A cover is needed for the outer face of a pressure washer's wheel, to hide the axle end and keep dirt out; it is pushed in by hand and must stay on through knocks and water jets. It sits in a round recess, 135.4 mm across at its floor and opening at 1 degree, whose wall has four slots 16 mm wide at 45, 135, 225 and 315 degrees, each with a catching ledge 4.2 mm above the recess floor. Measured from that floor, the axle end reaches 10 mm, a 24 mm retainer round it reaches 6.2 mm, and the wheel's outer face is at 18 mm, which the cover may pass by 3 mm; 120,000 are needed a year.

The cover carries no load, so it is a thin PP moulding that holds itself. Its skirt is 135 mm across, 0.2 mm clear of the recess on each side, and stands on the recess floor.

Four barbs, 12 mm wide, line up with the slots. Each stands 0.9 mm out from the skirt. It has to squeeze past the recess wall by about 0.6 mm, which a 2 mm PP skirt allows, and its sloped lower face leads it in. Its flat upper face lies 4 mm above the floor, so it catches under the ledge with 0.2 mm of play. The mould parts at the barbs.

The face is slightly domed and ends 1 mm beyond the wheel. Four pockets, 7 to 9 mm deep, leave a cross of spokes. The core follows them, so the wall stays 2 mm, or 2.6 mm on the pockets' sloped sides, and doesn't sink. The pocket floors lie outside the retainer and 1.8 mm above its top, and the axle end lies under the deep centre.

CAD program (CadQuery, mm):

```python
"""Wheel cap. The recess floor lies at z = 30 (WEB_Z), the wheel's outer face at z = 48."""

import cadquery as cq

THIN = 2
WHEEL_WIDTH = 48
WEB_Z = 30
CAP_D = 135
CATCH_Z = 34


def turned(points):
    """A closed outline of (diameter, z), revolved."""
    return (
        cq.Workplane("XZ")
        .polyline([(d / 2, z) for d, z in points])
        .close()
        .revolve(360, (0, 0), (0, 1))
    )


def cap_form(t):
    top = WHEEL_WIDTH - t
    form = turned([
        (0, WEB_Z - t),
        (CAP_D - 2 * t, WEB_Z - t),
        (CAP_D - 0.6 - 2 * t, top - 3),
        (CAP_D - 8 - t, top - 1),
        (40, top + 1),
        (0, top + 1),
    ])

    # Inset and regrown, the outline gets its corner radius of 5 + t
    floor = cq.Workplane("XY", origin=(0, 0, 40 - t))
    pocket = (
        floor.polyline([(15, 15), (70, 10), (70, 70), (10, 70)])
        .close()
        .offset2D(-5)
        .offset2D(5 + t)
        .extrude(12, taper=-20)
    )
    rim = (
        cq.Workplane("XY", origin=(0, 0, 40 - t))
        .circle((CAP_D - 29) / 2 + t)
        .extrude(12, taper=-20)
    )
    pocket = pocket.intersect(rim)

    for k in range(4):
        form = form.cut(pocket.rotate((0, 0, 0), (0, 0, 1), 90 * k))
    return form


barb = turned([
    (CAP_D - 2, WEB_Z),
    (CAP_D, WEB_Z),
    (CAP_D + 1.8, CATCH_Z - 0.6),
    (CAP_D + 1.8, CATCH_Z),
    (CAP_D - 2, CATCH_Z),
])
barbs = barb.intersect(
    cq.Workplane("XY").polarArray(65, 45, 360, 4).rect(20, 12).extrude(50)
)

cap = cap_form(0).union(barbs).cut(cap_form(THIN))

result = cap
```
